The mixing arm of a food vessel has a hub that slips over a square shaft and is held by a hand nut. The top of the hub must be closed around the shaft's threaded end.

- Hub: 80 mm across, with a 32.2 mm square opening, about 42 mm over its rounded corners.
- Shaft: its end face, 26 mm across inside its chamfer, is level with the hub's top; an M16 thread stands up from it.
- Nut: 40 mm across. It seals below with an O-ring of 25 mm bore and 3 mm cord.
- The closure rests on the shaft's end and so sets the arm's height. It carries the arm and batch load, 1,400 N down.
- In contact with meat and brine; no open gap towards the food.
- 60 a year.

A plain disc does all of it: it bridges the square opening, sits on the shaft's end and gives the nut's O-ring a flat face. I cut it by laser from 6 mm stainless 304 and tumble the edges.

The hub hangs from the disc, so the load passes from the shaft's 26 mm end face to the weld round the disc's edge, a reach of 21 mm. At 1,400 N the disc bends at roughly 60 MPa, most at the rim of its hole, where 304 yields at about 210 MPa, so 6 mm is ample and also stays flat enough during welding to seal.

The hole is 17 mm, which clears the M16 thread and leaves a bearing ring 4.5 mm wide on the shaft's end. It also lies well inside the O-ring. The outside is 68 mm, leaving a 6 mm step on the hub for a continuous fillet weld, which closes the joint to food and can be polished.

The part in CadQuery (millimetres):

```python
"""Hub cap."""

import cadquery as cq

HUB_D = 80
HUB_CAP = 6

result = (
    cq.Workplane("XY")
    .circle((HUB_D - 12) / 2)
    .circle(17 / 2)
    .extrude(HUB_CAP)
)
```
